Lower guide for a bar that slides crosswise through a square tube and carries a welding torch. Datum: the tube's middle, level with the lower edge of its two windows; x along the bar, in mm.

- Windows in the walls at |x| 22 to 25, from y −16.5 to 16.9, with corners of 2 radius.
- Bar: 30 wide, underside at z 2, sliding 40 in all. The guide must not travel with it.
- Two upright guides beside the bar, 1.5 thick, stand on this one's edges, outward from y −15 and y 15.03.
- Inside the tube there is room for |y| 16.8.
- It goes in through a window before the bar does.
- The overhang of the torch and its arm puts about 200 N on one window's edge.
- Greased, with grinding dust. We need 400 a year.

The bar's height fixes the thickness at 2 mm, a stock size of rolled phosphor bronze whose faces can run untouched. A laser cuts the outline.

The outline does the holding, so no screw is needed. The ends, 28 wide, lie on the flat of the window edges between the corner radii. The middle is 32.6 wide and 43.4 long, 0.3 short of the wall at each end. Lying down, its shoulders can't pass the window's rounded corners, so the bar can't drag it out. Lifted 3 mm, it clears the corners and slides through, which is how it goes in.

The wide middle also carries the two upright guides. Overall it is 50 long, flush with the tube, so the bar is supported right to the outer faces. There 200 N on 28 × 3 mm is only 2.4 MPa.

The model, in FreeCAD:

```python
"""Cross gib. Under the slide. Its ends lie on the sills of the column's windows, and its wider middle between the walls."""

import FreeCAD as App
import Part
from FreeCAD import Vector

COLUMN = 50
COLUMN_WALL = 3
BORE = COLUMN / 2 - COLUMN_WALL
GIB_ROOM = 0.3
SILL_T, SILL_END_W, SILL_W = 2, 28, 32.6  # the bottom gib, whose edges carry the side gibs
GIB_HALF = BORE - GIB_ROOM

ends = Part.makeBox(COLUMN, SILL_END_W, SILL_T, Vector(-COLUMN / 2, -SILL_END_W / 2, 0))
middle = Part.makeBox(2 * GIB_HALF, SILL_W, SILL_T, Vector(-GIB_HALF, -SILL_W / 2, 0))
gib = ends.fuse(middle).removeSplitter()

result = gib
Part.show(result)
```
